Where a servo's lead leaves the metal case, it needs a seal and protection from the edge. Datum: the case's underside (z = 0) and the outer face of its end wall (x = 0, outward positive).

- Lead: three cores of 1.4 mm side by side, centred at z = 4.4.
- Notch in the wall: 5.9 mm wide, open below, top at z = 5.7. The wall is 1.65 mm thick at its middle, with a concave inner face of 8.6 mm radius.
- A cover closes the notch from below. It reaches z = 2 at the outer face and z = 3 from 0.9 mm inward, with an O-ring between.
- The servo swings into a tight tray with its lead on, so nothing outside may stand above z = 6.3.
- Tugs on the lead from either side, splashes, fuel and oil.
- One per servo, 5,000 a year.

Sealing three cores and an uneven notch at once takes a soft part, and fuel and oil point to NBR. It is pressed in a mould that parts on the lead's middle, with a side core for the slot.

The neck is 0.2 mm larger than the notch on each side, at the top and against the cover. Closing the cover squeezes it onto the lead. The slot is 4.2 × 1.4 mm, the overall size of the three cores. The squeeze can't fill the grooves between the round cores, so the lead is bonded into the slot with a flexible adhesive that fills them and stands fuel and oil. The bond also carries tugs on the lead into the grommet.

A flange outside, 8.6 mm wide and 1.4 mm thick, and a lip inside, 7.4 mm wide, overlap the notch's sides. They stop the grommet from being pulled through either way. The lip's outer end is curved to follow the wall. The flange tops out at 6.15 mm, under the tray's limit.

A snout runs on to x = 5.05, so the lead bends beyond the metal edge.

The model, in OpenSCAD:

```openscad
// Grommet. Drawn in place and unsqueezed: snout and flange outside, a neck that the notch and the bottom cover close on the lead, and a lip inside.
//
// x runs from the case's middle, so the end wall's outer face, the brief's x = 0, lies at x = 20.25 here. z is the brief's.

$fn = 96;

LENGTH = 40.5;
BOTTOM_SEAM = 2;
EDGE_BREAK = 0.15;
FINE_BREAK = 0.1;
LEAD_IN = 0.3;
RIM = 0.5;
REBATE = 1;
BOTTOM_LEDGE = BOTTOM_SEAM + REBATE;
OUTPUT_X = 10;
WELL_R = 8.5;
POCKET_PLAY = 0.1;

CORE_D = 1.4;
LEAD_Z = 4.4;
SNOUT_END = 25.3;
SNOUT_W = 5.9;
SNOUT_H = 2.9;
SNOUT_R = 1.4;

FLANGE_W = 8.6;
FLANGE_Z = 1.8;
FLANGE_TOP = 6.15;  // low enough to swing into a 41 x 21 tray
FLANGE_T = 1.4;

NOTCH_W = 5.9;
NOTCH_TOP = 5.7;
LIP_W = 7.4;
LIP_TOP = 6.7;
LIP_X = 17;
NECK_SQUEEZE = 0.2;  // on each side of the grommet's neck

wall = LENGTH / 2;
neck_w = NOTCH_W + 2 * NECK_SQUEEZE;
neck_top = NOTCH_TOP + NECK_SQUEEZE;
tray_end = OUTPUT_X + WELL_R - POCKET_PLAY;

eps = 0.01;
arc_steps = 12;

// Stands an XY outline up across x, with its extrusion along +x
module along_x(x, z) {
    translate([x, 0, z]) rotate([90, 0, 90]) children();
}

// Rounded bar: the child is the half profile of its corners, of radius r
module bar(w, h, r) {
    hull()
        for (x = [-1, 1], y = [-1, 1])
            translate([x * (w / 2 - r), y * (h / 2 - r), 0])
                rotate_extrude() children();
}

// Half profile of a corner whose far end is rounded by f
module rounded_end(r, length, f) {
    polygon(concat(
        [[0, 0], [r, 0]],
        [for (i = [0 : arc_steps])
            let (a = 90 * i / arc_steps)
            [r - f + f * cos(a), length - f + f * sin(a)]],
        [[0, length]]
    ));
}

// Hollow fillet around the foot of a bar, in convex layers
module foot_fillet(w, h, r, f) {
    arc = [for (i = [0 : arc_steps])
        let (a = 90 * i / arc_steps)
        [r + f - f * sin(a), f - f * cos(a)]];
    for (i = [0 : arc_steps - 1])
        // the outline grows with the corner radius, about fixed corner centres
        bar(w, h, r)
            polygon([
                [0, -eps], [arc[i][0], -eps],
                arc[i], arc[i + 1], [0, arc[i + 1][1]]
            ]);
}

module lip() {
    translate([0, 0, BOTTOM_LEDGE])
        linear_extrude(LIP_TOP - BOTTOM_LEDGE)
            intersection() {
                translate([LIP_X, -LIP_W / 2]) square([LENGTH, LIP_W]);
                translate([OUTPUT_X, 0]) circle(WELL_R - POCKET_PLAY, $fn = 288);
            }
}

module neck() {
    rotate([90, 0, 0])
        linear_extrude(neck_w, center = true)
            for (step = [
                [LIP_X, BOTTOM_LEDGE],
                [tray_end, BOTTOM_LEDGE - NECK_SQUEEZE],
                [wall - RIM, BOTTOM_SEAM - NECK_SQUEEZE]
            ])
                translate(step)
                    square([wall + eps - step[0], neck_top - step[1]]);
}

module flange() {
    along_x(wall, (FLANGE_Z + FLANGE_TOP) / 2)
        bar(FLANGE_W, FLANGE_TOP - FLANGE_Z, RIM)
            rounded_end(RIM, FLANGE_T, FINE_BREAK);
}

module snout() {
    along_x(wall + FLANGE_T - eps, LEAD_Z)
        bar(SNOUT_W, SNOUT_H, SNOUT_R)
            rounded_end(SNOUT_R, SNOUT_END - wall - FLANGE_T + eps, LEAD_IN);
    along_x(wall + FLANGE_T, LEAD_Z)
        foot_fillet(SNOUT_W, SNOUT_H, SNOUT_R, EDGE_BREAK);
}

module lead() {
    along_x(LIP_X - eps, LEAD_Z)
        linear_extrude(SNOUT_END - LIP_X + 2 * eps)
            hull()
                for (side = [-1, 1])
                    translate([side * CORE_D, 0]) circle(d = CORE_D);
}

difference() {
    union() {
        lip();
        neck();
        flange();
        snout();
    }
    lead();
}
```
